- Outer wall of a tabletop charcoal grill. It carries the hot inner bowl and is the surface people touch: 60 °C at most.
- Datum: underside of its floor, on the grill's axis.
- Bowl: its flange rests at 194.4 mm height. The flange's skirt is 348 mm across inside. Below the flange the bowl is up to 307 mm across, with its floor at 68 mm. Twelve vents in the flange, 4 mm wide on a 167 mm radius, let out the air between bowl and wall.
- Below: a fan hood 205 mm across rises through the floor. Three M4 screws on a 113 mm radius hold the base. Their nuts, with a 15 mm flange, are welded on top of the floor.
- Two latches, opposite each other, pivot at 177 mm height on a wall leaning out 3°. Each has 3 mm rivets 3 and 19 mm below its pivot and pulls up with about 130 N while it closes.
- Front: a dial with an 8 mm bush at 34 mm height, its axis 13° below horizontal, and a 5.4 mm lamp tube 13 mm above it. The dial's mount, 36 mm across, is cut to fit the wall.
- Outdoors, damp and greasy. No food contact. Low cost matters.
- 100,000 a year.

Staying cool decides the shape: the wall keeps about 19 mm or more off the bowl below its flange, and room air must flow through that gap. Thirty-two slots of 85 × 4 mm and fifteen of 13 × 4 mm let it in. The dial takes the sixteenth short place.

With no food contact and a tight cost, 0.76 mm DC01 with powder coat does the job of stainless. At this volume the shell is deep drawn, so the wall only ever opens upward: 19.5° below and, as the latches ask, 3° above, joined by a 400 mm belly radius. Slots and holes are pierced after drawing, which would otherwise stretch them.

The mouth is curled inward through 285° on a 0.9 mm inside radius. That hides the cut edge and makes a rounded seat for the bowl's flange. The floor opening is 210 mm, which passes the hood with 2.5 mm to spare all round and leaves a ledge for the three screws.

The model, in CadQuery:

```python
"""Shell. The underside of its floor lies at z = 9, so each z is 9 mm more than the height in the brief."""

from math import cos, radians, sin, sqrt, tan
import cadquery as cq

SHELL_T = 0.76
BOWL_T = 0.61
SHELL_Z, FLANGE_Z = 9, 204
LOWER_LEAN, UPPER_LEAN = 19.5, 3
KNEE_R, KNEE_Z, BELLY_R = 167, 106, 400
RIM_Z = FLANGE_Z - BOWL_T
BEAD_R = 0.9  # inside of the bead
BEAD_ANGLE = 285  # curled inward
FLOOR_BEND_R = 7
OPENING_R = 105  # floor opening
SLOT_W, LONG_SLOTS, SHORT_SLOTS = 4, 32, 16  # evenly spaced all round
LONG_SLOT_Z, SHORT_SLOT_Z = (69, 154), (32, 45)


def belly():
    """Reach of the belly along each cone from the knee, and the centre of its arc."""
    lower, upper = radians(LOWER_LEAN), radians(UPPER_LEAN)
    reach = BELLY_R * tan((lower - upper) / 2)
    centre_r = KNEE_R + reach * sin(upper) - BELLY_R * cos(upper)
    centre_z = KNEE_Z + reach * cos(upper) + BELLY_R * sin(upper)
    return reach, (centre_r, centre_z)


def wall_r(z, depth=0.0):
    """Radius of the shell's inner face, or of a face `depth` further out: two cones and the belly between them."""
    lower, upper = radians(LOWER_LEAN), radians(UPPER_LEAN)
    reach, (centre_r, centre_z) = belly()
    if KNEE_Z - reach * cos(lower) < z < KNEE_Z + reach * cos(upper):
        return centre_r + sqrt((BELLY_R + depth) ** 2 - (z - centre_z) ** 2)
    lean = lower if z < KNEE_Z else upper
    return KNEE_R + (z - KNEE_Z) * tan(lean) + depth / cos(lean)


FLOOR_Z = SHELL_Z + SHELL_T
BEAD_Z = RIM_Z - (BEAD_R + SHELL_T) - BEAD_R * sin(radians(UPPER_LEAN))
LATCH_Z = 186
RIVET_HOLE_D = 3.2
BRACKET_RIVETS = (-3, -19)
LATCH = cq.Location((wall_r(LATCH_Z, SHELL_T), 0, LATCH_Z), (0, UPPER_LEAN, 0))
KNOB_Z = 43
KNOB_TILT = 13
CONTROL = cq.Location((0, -wall_r(KNOB_Z, SHELL_T), KNOB_Z), (90 + KNOB_TILT, 0, 0))
BUSH_HOLE_D = 8.4
LAMP_Y = 13
KEY_HOLE_D = 5.8
FOOT_R = 113
SCREW_HOLE_D = 4.8
FOOT_ANGLES = (90, 210, 330)
FOOT_SPOTS = [(FOOT_R * cos(radians(a)), FOOT_R * sin(radians(a))) for a in FOOT_ANGLES]


def shell_bends():
    """Centre, inner radius, and start and end angle of each bend in the section, from the floor to the bead."""
    upper = radians(UPPER_LEAN)
    floor_bend = (wall_r(FLOOR_Z) - FLOOR_BEND_R * tan(radians(90 - LOWER_LEAN) / 2), FLOOR_Z + FLOOR_BEND_R)
    bead = (wall_r(BEAD_Z) - BEAD_R * cos(upper), BEAD_Z + BEAD_R * sin(upper))
    return [
        (floor_bend, FLOOR_BEND_R, -90, -LOWER_LEAN),
        (belly()[1], BELLY_R, -LOWER_LEAN, -UPPER_LEAN),
        (bead, BEAD_R, -UPPER_LEAN, BEAD_ANGLE - UPPER_LEAN),
    ]


def arc_points(centre, r, start, end):
    """Start, middle and end of an arc."""
    return [(centre[0] + r * cos(radians(a)), centre[1] + r * sin(radians(a)))
            for a in (start, (start + end) / 2, end)]


def drawn():
    """The round pressing with its floor opening, before the slots and small holes are pierced."""
    section = cq.Workplane("XZ").moveTo(OPENING_R, FLOOR_Z)
    for centre, r, start, end in shell_bends():
        first, middle, last = arc_points(centre, r, start, end)
        section = section.lineTo(*first).threePointArc(middle, last)
    for centre, r, start, end in reversed(shell_bends()):
        first, middle, last = arc_points(centre, r + SHELL_T, end, start)
        section = section.lineTo(*first).threePointArc(middle, last)
    return section.lineTo(OPENING_R, SHELL_Z).close().revolve(360, (0, 0, 0), (0, 1, 0))


def shell_slots():
    """Bearing from +x, and lower and upper end, of each slot; the knob takes the place of the short slot in front."""
    return ([(360 * k / LONG_SLOTS, *LONG_SLOT_Z) for k in range(LONG_SLOTS)]
            + [(360 * k / SHORT_SLOTS - 90, *SHORT_SLOT_Z) for k in range(1, SHORT_SLOTS)])


def shell_holes():
    """Place (z along the hole) and diameter of each round hole in the shell, except the floor opening."""
    return ([(cq.Location((0, 0, 0), (0, 0, a)) * LATCH * cq.Location((0, 0, z), (0, 90, 0)), RIVET_HOLE_D)
             for a in (0, 180) for z in BRACKET_RIVETS]
            + [(CONTROL, BUSH_HOLE_D), (CONTROL * cq.Location((0, LAMP_Y, 1)), KEY_HOLE_D)]
            + [(cq.Location((x, y, SHELL_Z)), SCREW_HOLE_D) for x, y in FOOT_SPOTS])


punches = []
for low, high in (LONG_SLOT_Z, SHORT_SLOT_Z):
    punch = (
        cq.Workplane("YZ", origin=(wall_r(low) - 3, 0, (low + high) / 2))
        .slot2D(high - low, SLOT_W, 90)
        .extrude(wall_r(high) - wall_r(low) + 6)
    )
    punches += [punch.val().moved(cq.Location((0, 0, 0), (0, 0, bearing)))
                for bearing, start, _ in shell_slots() if start == low]
for place, d in shell_holes():
    punches.append(cq.Workplane("XY").cylinder(6, d / 2).val().moved(place))

result = drawn().cut(cq.Compound.makeCompound(punches))
```
